This is the base of a junction box where a machine's signal cables end.

Datum: its middle on the steel deck, x across, y toward the rear. The deck has M5 threads at (±50, ±200), an M6 earth thread at (22, 200), and a 50 mm cable way at (30, −100). A circuit board stands on M3 pillars that screw into the deck at (±50, 65 and 115).

Duct cables enter at the front end, within 80 mm of the middle and 20 to 65 mm up. A push-on rubber edging for 2 mm sheet guards them from the edge of their opening, and takes 1.5 mm of it all round. Four M23 sockets with 25 mm threads and 34 mm flanges face rearward.

The space is 500 mm long. A separate cover, 196 mm wide inside, closes top and long sides. Its top rests 133 mm above the deck on M4 screws at (±70, ±240). Ten a year, dry room.

Since the cover closes both long sides, the base needs only a floor and two end walls. One strip of 2 mm DC01, laser-cut and bent four times, gives these and a 22 mm flange at the top of each wall. With the sides open, the wiring is easy to reach.

The strip is 192 mm wide, so the cover slips over with 2 mm on each side. Its flanges lie at 133 mm. They have 5.4 mm holes for clinch nuts, because 2 mm sheet is too thin for a good M4 thread.

The rear wall holds the sockets at 44 mm pitch and 75 mm height. That leaves 10 mm between their flanges. The front wall has a 170 x 60 mm window with 6 mm corners for the duct's cables. A 60 mm hole in the floor clears the deck's 50 mm way all round. The strip's outer edges are broken by 0.3 mm.

The part in FreeCAD (millimetres):

```python
"""Signal box."""

import math

import FreeCAD as App
import Part
from FreeCAD import Vector

DOWN = Vector(0, 0, -1)
FRONT = Vector(0, -1, 0)
M = {3: 3.4, 5: 5.5, 6: 6.6}  # ISO 273
CLINCH = {4: (5.4, 7.9, 2)}  # self-clinching nuts: shank, body, height
EDGE_BREAK = 0.3
BED_L = 3500
BED_W = 1380
WAY_D = 50
WAY_X = 560
WAY_Y = 1400
SHEET = 2
DUCT_W = 200
DUCT_X = (BED_W - DUCT_W) / 2
BOX_L, BOX_H, BOX_FLANGE = 500, 135, 22
BOX_Y = (BED_L - BOX_L) / 2
BOX_WINDOW, BOX_WINDOW_Z, BOX_SOCKET_PITCH, BOX_SOCKET_Z, BOX_SCREWS = (170, 60), 43, 44, 75, (100, 400)
EARTH_Y = 200
LID_SCREWS = (140, 480)
M23_THREAD = 25
BOARD_SCREWS = (100, 50)
BASE_BOARD_AT = (0, 90)


def row(pitch, count):
    return [pitch * (k - (count - 1) / 2) for k in range(count)]


def pair(span):
    return row(span, 2)


def grid(xs, ys, zs):
    return [Vector(x, y, z) for x in xs for y in ys for z in zs]


def drilled(d, depth, spots, way=DOWN):
    return [Part.makeCylinder(d / 2, depth, at, way) for at in spots]


def clear(size, depth, spots):
    """Clearance holes for metric screws."""
    return drilled(M[size], depth, spots)


def rounded(points, radii):
    """Polygon face with a radius for each corner; radius 0 leaves the corner sharp."""
    corners = []
    for k, (p, r) in enumerate(zip(points, radii)):
        if not r:
            corners.append((p, None, p))
            continue
        a = (points[k - 1] - p).normalize()
        b = (points[(k + 1) % len(points)] - p).normalize()
        half = a.getAngle(b) / 2
        reach = r / math.tan(half)
        middle = p + (a + b).normalize() * (r / math.sin(half) - r)
        corners.append((p + a * reach, middle, p + b * reach))
    edges = []
    for k, (first, middle, last) in enumerate(corners):
        edges.append(Part.LineSegment(corners[k - 1][2], first).toShape())
        if middle:
            edges.append(Part.Arc(first, middle, last).toShape())
    return Part.Face(Part.Wire(edges))


def deburr(part, size, t=SHEET):
    """Breaks the cut outline of the sheet, on both sides."""

    def across(edge):
        return math.isclose(edge.Length, t, abs_tol=1e-6)

    rim = [face for face in part.Faces if any(across(edge) for edge in face.Edges)]
    return part.makeChamfer(size, [edge for face in rim for edge in face.Edges if not across(edge)])


end, top = BOX_L / 2, BOX_H - SHEET
half_width = DUCT_W / 2 - 2 * SHEET

# Folded sheet, bent to an inside radius of one sheet thickness
lip = end - BOX_FLANGE
outer = [(-lip, top), (-end, top), (-end, 0), (end, 0), (end, top), (lip, top)]
inner = [
    (lip, top - SHEET),
    (end - SHEET, top - SHEET),
    (end - SHEET, SHEET),
    (SHEET - end, SHEET),
    (SHEET - end, top - SHEET),
    (-lip, top - SHEET),
]
section = rounded(
    [Vector(-half_width, y, z) for y, z in outer + inner],
    [0] + [2 * SHEET] * 4 + [0, 0] + [SHEET] * 4 + [0],
)
part = section.extrude(Vector(2 * half_width, 0, 0))
part = deburr(part, EDGE_BREAK)

# Window
w, h = BOX_WINDOW[0] / 2, BOX_WINDOW[1] / 2
window = rounded(
    [Vector(x, -end, BOX_WINDOW_Z + z) for x, z in [(-w, -h), (w, -h), (w, h), (-w, h)]],
    [6] * 4,
).extrude(Vector(0, SHEET, 0))
part = part.cut(window)

SIGNAL_BOX_HOLES = {
    "deck": clear(5, SHEET, grid(pair(BOX_SCREWS[0]), pair(BOX_SCREWS[1]), [SHEET])),
    "earth": clear(6, SHEET, [Vector(BOX_SOCKET_PITCH / 2, EARTH_Y, SHEET)]),
    "lid": drilled(CLINCH[4][0], SHEET, grid(pair(LID_SCREWS[0]), pair(LID_SCREWS[1]), [top])),
    "socket": drilled(M23_THREAD + 0.4, SHEET, grid(row(BOX_SOCKET_PITCH, 4), [end], [BOX_SOCKET_Z]), FRONT),
    "cable": drilled(WAY_D + 10, SHEET, [Vector(DUCT_X - WAY_X, WAY_Y - BOX_Y, SHEET)]),
    "board": clear(
        3,
        SHEET,
        grid(
            [BASE_BOARD_AT[0] + x for x in pair(BOARD_SCREWS[0])],
            [BASE_BOARD_AT[1] + y for y in pair(BOARD_SCREWS[1])],
            [SHEET],
        ),
    ),
}
part = part.cut([hole for group in SIGNAL_BOX_HOLES.values() for hole in group])

result = part
Part.show(result)
```
